The oil reservoir of a bottle jack is a thin steel shell that stands in a ring groove in the jack's base. Please design the seal between the two.

The groove runs from 92 to 102 mm in diameter and is 4 mm deep, with a flat machined floor. The shell's rim is 96 mm inside and 100 mm outside. When the nut on top of the jack is tight, the rim stops 2.4 mm above the groove's floor. The reservoir isn't under pressure; the seal holds back a head of about 120 mm of grade 32 hydraulic oil, for years, in an unheated workshop. It is laid in by hand before the shell goes on. One per jack, 2,000 jacks a year.

With no pressure to hold, a flat ring squeezed by the rim is enough. Nitrile rubber stands mineral oil and is sold in sheet, so the ring is stamped out with a steel-rule die and needs no mould.

The sheet is 3 mm thick. Squeezed to 2.4 mm it gives up 0.6 mm, or 20%, which takes up small waves in the rim. It also lies 1 mm below the groove's edge, so the groove keeps the rim centred as it comes down.

The ring is 92.5 mm inside and 101.5 mm outside. That leaves 0.25 mm on each side of the groove, so it drops in flat without being stretched or buckled. It is wider than the 2 mm rim by 0.75 mm outside and 1.75 mm inside, and so the rim lands on rubber even if the shell stands slightly off centre. The rubber pushed away by the rim can rise beside it.

The model, in CadQuery:

```python
"""Foot gasket."""

import cadquery as cq

GROOVE_D = 97
GROOVE_W = 5
GASKET_T = 3
BREAK = 0.5

inside = GROOVE_D - GROOVE_W + BREAK
outside = GROOVE_D + GROOVE_W - BREAK
height = GASKET_T

result = (
    cq.Workplane("XY")
    .circle(outside / 2)
    .circle(inside / 2)
    .extrude(height)
)
```
